Spray mist can creep along the inside of a drone's hollow boom into its electronics bay. Design a stopper that closes the boom round its cables.

The bore is eight-sided, 23 mm wide and 36 mm high, with corners cut by 6.4 mm and slightly rounded. Two round looms in braided sleeves, 7 mm across, pass through. At the stopper their centres lie 4.5 mm to either side of the bore's axis and 4.5 mm below it. There is free length for it from 30 to 60 mm behind the boom's inner end.

No pressure acts on it, only damp air and vibration. The looms shift a little when the drone's arms are folded, and the stopper must not chafe them. 240 a year, four to a machine.

A soft, slightly oversize plug seals without pressing hard on anything. I cut it from closed-cell foam sheet, which does not soak up liquid and gives with the looms. Laser cutting makes the outline and both holes in one pass, so the odd shape needs no tool.

The outline follows the bore but is 0.25 mm larger on every side, 23.5 x 36.5 mm. The two holes are 6.5 mm across for 7 mm looms, so they close by the same 0.25 mm all round. That leaves 2.5 mm of foam between them, enough to stay in one piece.

The foam alone does not close the boom, because the braid is open and mist can pass the stopper inside it. Each sleeve holds two leads of 3.2 mm and one of 3 mm, which fill 23 of its 38 mm² and leave up to 15 mm² open, less the braid itself. So before a loom is drawn through, neutral-cure silicone is worked through the braid and between the leads over 15 mm, wiped flush at 7 mm and left to cure. That covers the stopper's 5 mm and 5 mm beyond each face, so the seal holds when the looms shift a little. The filled part is stiffer, but it lies within the 30 mm of free length.

The holes are closed rings, with no slit that could open into a leak, so the looms are drawn through them. A thickness of 5 mm fits easily in the free length and gives the edge enough width to be bonded to the bore.

The model, in build123d:

```python
"""Boom bung."""

import math
from build123d import *

SIDES = (1, -1)
TUBE_W, TUBE_H, TUBE_CORNER, TUBE_R = 25, 38, 7, 4
TUBE_WALL = 1
BUNG_T = 5
BUNG_GRIP = 0.25
BUNG_Y = 4.5
LOOM_D = 7  # its braid is filled with silicone for 5 mm beyond each face of the bung
ANCHOR_T = 2
LOOM_Z = (ANCHOR_T + LOOM_D) / 2


def outline(corners, plane=Plane.XY):
    """A closed outline; a third number rounds that corner."""
    with BuildSketch(plane) as sketch:
        Polygon(*[corner[:2] for corner in corners], align=None)
        for x, y, *radius in corners:
            if radius:
                fillet(sketch.vertices().sort_by_distance((x, y, 0))[0], radius[0])
    return sketch.sketch


def octagon(width, height, across, along, radius=None):
    x, y = width / 2, height / 2
    half = [(x, along - y), (x, y - along), (x - across, y), (across - x, y)]
    return [(s * a, s * b, *([radius] if radius else [])) for s in SIDES for a, b in half]


def tube_corners(grow=0):
    corner = TUBE_CORNER + grow * (2 - math.sqrt(2))
    return octagon(TUBE_W + 2 * grow, TUBE_H + 2 * grow, corner, corner, TUBE_R + grow)


with BuildPart() as bung:
    with BuildSketch():
        add(outline(tube_corners(BUNG_GRIP - TUBE_WALL)))
        with Locations(*[(s * BUNG_Y, -LOOM_Z) for s in SIDES]):
            Circle(LOOM_D / 2 - BUNG_GRIP, mode=Mode.SUBTRACT)
    extrude(amount=BUNG_T)

result = bung.part
```
